A wound transformer ring of 11.5 kg must be held on a steel shelf by one M8 x 120 bolt through its middle, without any turn bearing the bolt's force; 4,500 a year. The ring's bore is 45 mm, its outside 163 mm and its height 104 mm at the bore, falling to 87 mm outside, with corners rounded to 11 mm; its turns are live, reach about 100 °C, and must stay at least 5.5 mm above the shelf. The bolt has a 24 mm washer under its head, passes 2.7 mm of sheet below and takes a nut 8 mm high; at 8 N m it pulls with 5 kN.

A clamped disc would press on the enamel, so the force goes through a solid core instead. Filled class F epoxy, poured into the varnished ring, takes up every unevenness of the turns and insulates the bolt, with 18 mm of resin between bolt hole and winding.

The ring lies on a plate with a recess and a pin. The recess forms a foot, 76 mm across, that reaches out under the lower shoulder and holds the lowest turns 6 mm above the shelf. The pin leaves a 9 mm hole.

The pour ends level at 104 mm. There the resin has flowed about 4 mm out over the upper rounded shoulder, so the ring is gripped from both sides and can neither lift nor sink. With washer, sheet and nut the stack is 117 mm, which suits the bolt.

Under the washer, 5,000 N on 389 mm² is 13 MPa, a modest pressure for epoxy. How much of the bolt's pull is left after long service in the warm is to be tested.

The part in build123d (millimetres):

```python
"""Potted centre. Resin that fills the ring's bore and grips both its shoulders. Its foot stands on the shelf, z = 0, so that no turn bears the bolt's force."""

from build123d import *

CLEAR = {3: 3.4, 4: 4.5, 5: 5.5, 6: 6.6, 8: 9}
RING_SERIES = (22.5, 81.5, 104, 87, 11)  # four layers in the bore, two outside
RING_EXIT_D, RING_EXIT_ANGLE = 8, 180  # the layers part for the primary's leads
RING_Z = 56.5  # its middle; the lowest turns lie 6 over the shelf
POT_D, POT_H = 76, 104  # the resin centre's foot, and its level top
UP = (Align.CENTER, Align.CENTER, Align.MIN)


def outline(plane, corners):
    """A closed outline through (u, v) or, where the corner is rounded, (u, v, radius)."""
    with BuildSketch(plane) as section:
        Polygon(*[c[:2] for c in corners])
        for u, v, radius in (c for c in corners if len(c) == 3):
            fillet(section.vertices().sort_by_distance((u, v, 0))[0], radius)
    return section.sketch


def ring_layer(outer, inner=None):
    """A layer that is wound round a ring, about its middle plane."""
    with BuildPart() as layer:
        for sizes, mode in ((outer, Mode.ADD), (inner, Mode.SUBTRACT)):
            if sizes:
                r0, r1, h0, h1, *corner = sizes
                section = [(r0, -h0 / 2), (r1, -h1 / 2), (r1, h1 / 2), (r0, h0 / 2)]
                revolve(outline(Plane.XZ, [(r, z, *corner) for r, z in section]), axis=Axis.Z, mode=mode)
        if inner:
            with Locations(Rot(0, 0, RING_EXIT_ANGLE) * Location((outer[1], 0, 0), (0, 90, 0))):
                Hole(RING_EXIT_D / 2, outer[1] - inner[1] + 1)
    return layer.part


wound_ring = ring_layer(RING_SERIES)
with BuildPart() as centre:
    Cylinder(POT_D / 2, POT_H, align=UP)
    with Locations((0, 0, RING_Z)):
        add(wound_ring, mode=Mode.SUBTRACT)
    Hole(CLEAR[8] / 2)

result = centre.part
```
